In a camera head that hangs from a boom, this housing joins the two pan bearings to the fixed 36 mm tube above. Measured up from its foot, it holds a 24 × 32 × 4 mm lip seal, a 20 × 32 × 7 mm bearing whose outer ring ends at 11.6 mm, and a second one whose outer ring starts at 34.7 mm; above that a 31.8 mm stop ring turns, up to 46.7 mm, with a tab that reaches 49.7 mm in a notch in the tube's foot, and the tube's 33 mm spigot comes down from 74.7 to 47 mm, with an O-ring at 70.7 mm and two opposite M2.5 threads at 51.7 mm. A knock puts up to 670 N on a bearing, rain reaches the outside, a spanner must be able to hold the piece, and we need 30 a year.

The seats and bores are coaxial, so I turn it from 6061 tube, at 36 mm outside to run flush with the tube above.

The bearing seats are 31.99 mm, a light press, with 2 mm of wall. Between them a 29 mm bore leaves a shoulder 23.1 mm long, which sets the distance between the outer rings. The top is bored to 33 mm for the spigot, with a 20 degree lead-in so that the O-ring isn't cut. The ring stops at 70.7 mm and never crosses the screw holes at 51.7 mm. Those holes lie behind it, so each gets a 5.2 mm flat seat for a screw with its own seal.

The two spanner flats are 32 mm across, and their cuts run from 12.7 to 24.7 mm, over the shoulder, where 1.5 mm of wall remains. The 2 mm radii in the corners leave 8 mm of true flat, from 14.7 to 22.7 mm, so it takes a thin spanner, under 8 mm. Over a bearing seat they would leave next to no wall.

CAD program (build123d, mm):

```python
"""Pan sleeve."""

import math
from typing import NamedTuple
from build123d import *

PRESS = 0.01
PITCH = {1.6: 0.35, 2: 0.4, 2.5: 0.45, 3: 0.5, 4: 0.7, 5: 0.8, 6.35: 1.27, 8: 0.5, 9.525: 1.5875}  # of the tapped holes
CLEAR = {1.6: 1.8, 2: 2.2, 2.5: 2.7, 3: 3.4, 4: 4.5}
RAMP = (0.45, 1.25)  # the 20 degree lead-in that a seal passes: across and along
SPOT_D, SPOT_DEPTH = 5.2, 0.2  # the flat seat of a self-sealing screw
TUBE_D = 36
SLEEVE_FOOT = 201.3
SLEEVE_TOP = 276
SLEEVE_SCREW_Z = 253
FLAT_Z = 220
FLAT_W = 12
FLAT_AF = 32
FLAT_R = 2
TUBE_SPIGOT_D = 33
TUBE_FOOT = 248.3
PAN_BEARING = (20, 32, 7)  # 6804
LOWER_BEARING, UPPER_BEARING = 206, 236
PAN_PRELOAD = 0.1  # how much further apart the outer rings stand than the inner ones: the bearings' end play and 0.015 more
UP = (Align.CENTER, Align.CENTER, Align.MIN)


def polar(radius, angle):
    return radius * math.cos(math.radians(angle)), radius * math.sin(math.radians(angle))


def rod(d, z0, z1, at=(0, 0), mode=Mode.ADD):
    with Locations((*at, z0)):
        Cylinder(d / 2, z1 - z0, align=UP, mode=mode)


class Step(NamedTuple):
    """One diameter of a turned piece, up to a station. A groove has square edges, unless broken chamfers them; a pitch makes it a thread; ramp leads it in at its start (-1) or its end (1)."""
    d: float
    to: float
    groove: bool = False
    pitch: float = 0
    ramp: int = 0
    broken: bool = False


class Turned(NamedTuple):
    """A turned piece: its steps from the station that is its z = 0, and the lead-in chamfer on its edges."""
    start: float
    outside: list
    inside: list = []
    edge: float = 0.3

    @property
    def length(self):
        return self.outside[-1].to - self.start

    def contour(self, inner=False):
        """The outside or the bore as (radius, z), with chamfers."""
        steps, metal, points, z0 = (self.inside or [Step(0, self.outside[-1].to)]) if inner else self.outside, 1 if inner else -1, [], 0
        for k, step in enumerate(steps):
            r, z1 = step.d / 2, step.to - self.start
            for z, way, other in ((z0, 1, steps[k - 1] if k else None), (z1, -1, steps[k + 1] if k + 1 < len(steps) else None)):
                drop = (other.d / 2 - r) * metal if other else 9
                size = 0 if r == 0 or drop < 0.15 or other and other.groove and not other.broken else min(round(0.6 * step.pitch, 1) or self.edge, drop, (z1 - z0) / 3)
                across, along = RAMP if step.ramp == -way else (size, size)
                for point in ([(r + metal * across, z), (r, z + way * along)][::way] if size else [(r, z)]):
                    if not points or math.dist(points[-1], point) > 1e-6:
                        points.append(point)
            z0 = z1
        return points

    def revolve(self):
        bore = self.contour(True)
        with BuildSketch(Plane.XZ) as section:
            Polygon(*self.contour(), *[p for k, p in enumerate(bore) if p[0] or 0 < k < len(bore) - 1 or not bore[1 if k == 0 else -2][0]][::-1], align=None)
        revolve(section.sketch, Axis.Z)

    def axial(self, station, pcd, angles, way):
        return [((*polar(pcd / 2, a), station - self.start), (0, 0, way)) for a in angles]

    def radial(self, station, d, angles):
        return [((*polar(d / 2, a), station - self.start), (*polar(-1, a), 0)) for a in angles]


class Holes(NamedTuple):
    """Like holes: (mouth, direction) of each; kind is drill, flat (a flat bottom), tap or ream; sink is a 90 degree countersink's diameter."""
    places: list
    d: float
    depth: float
    kind: str = "drill"
    sink: float = 0

    @property
    def pilot(self):
        """Diameter and depth of the drill."""
        return {"tap": (self.d - PITCH.get(self.d, 0), self.depth + 3 * PITCH.get(self.d, 0)), "ream": (self.d - 0.2, self.depth + 0.6)}.get(self.kind, (self.d, self.depth))


def drill(*groups):
    for holes in groups:
        d, depth = holes.pilot
        with BuildPart(mode=Mode.PRIVATE) as hole:
            rod(holes.d, -0.01, holes.depth)
            if depth > holes.depth:
                rod(d, 0, depth)
            if holes.kind != "flat":
                with Locations((0, 0, depth)):
                    Cone(d / 2, 0, 0.3 * d, align=UP)
            if holes.sink:
                Cone(holes.sink / 2, 0, holes.sink / 2, align=UP)
        with Locations(*[Plane(at, z_dir=along) for at, along in holes.places]):
            add(hole.part, mode=Mode.SUBTRACT)


TWO = (0, 180)
JOURNAL, SEAT = PAN_BEARING[:2]
SPACER = Turned(LOWER_BEARING + PAN_BEARING[2], [Step(JOURNAL + 3, UPPER_BEARING)], [Step(JOURNAL + 0.2, UPPER_BEARING)], 0.2)
SLEEVE = Turned(SLEEVE_FOOT, [Step(TUBE_D, SLEEVE_TOP)], [Step(SEAT - PRESS, SPACER.start - PAN_PRELOAD), Step(SEAT - 3, UPPER_BEARING), Step(SEAT - PRESS, TUBE_FOOT - 0.2), Step(TUBE_SPIGOT_D, SLEEVE_TOP, ramp=1)])
SLEEVE_HOLES = Holes(SLEEVE.radial(SLEEVE_SCREW_Z, TUBE_D, TWO), CLEAR[2.5], 2.5)
SLEEVE_SPOTS = Holes(SLEEVE_HOLES.places, SPOT_D, SPOT_DEPTH, "flat")

with BuildPart() as sleeve:
    SLEEVE.revolve()
    with BuildSketch(Plane.XZ):  # two spanner flats
        with Locations(*[(side * (FLAT_AF / 2 + 5), FLAT_Z - SLEEVE_FOOT) for side in (-1, 1)]):
            RectangleRounded(10, FLAT_W, FLAT_R)
    extrude(amount=TUBE_D, both=True, mode=Mode.SUBTRACT)
    drill(SLEEVE_HOLES, SLEEVE_SPOTS)

result = sleeve.part
```
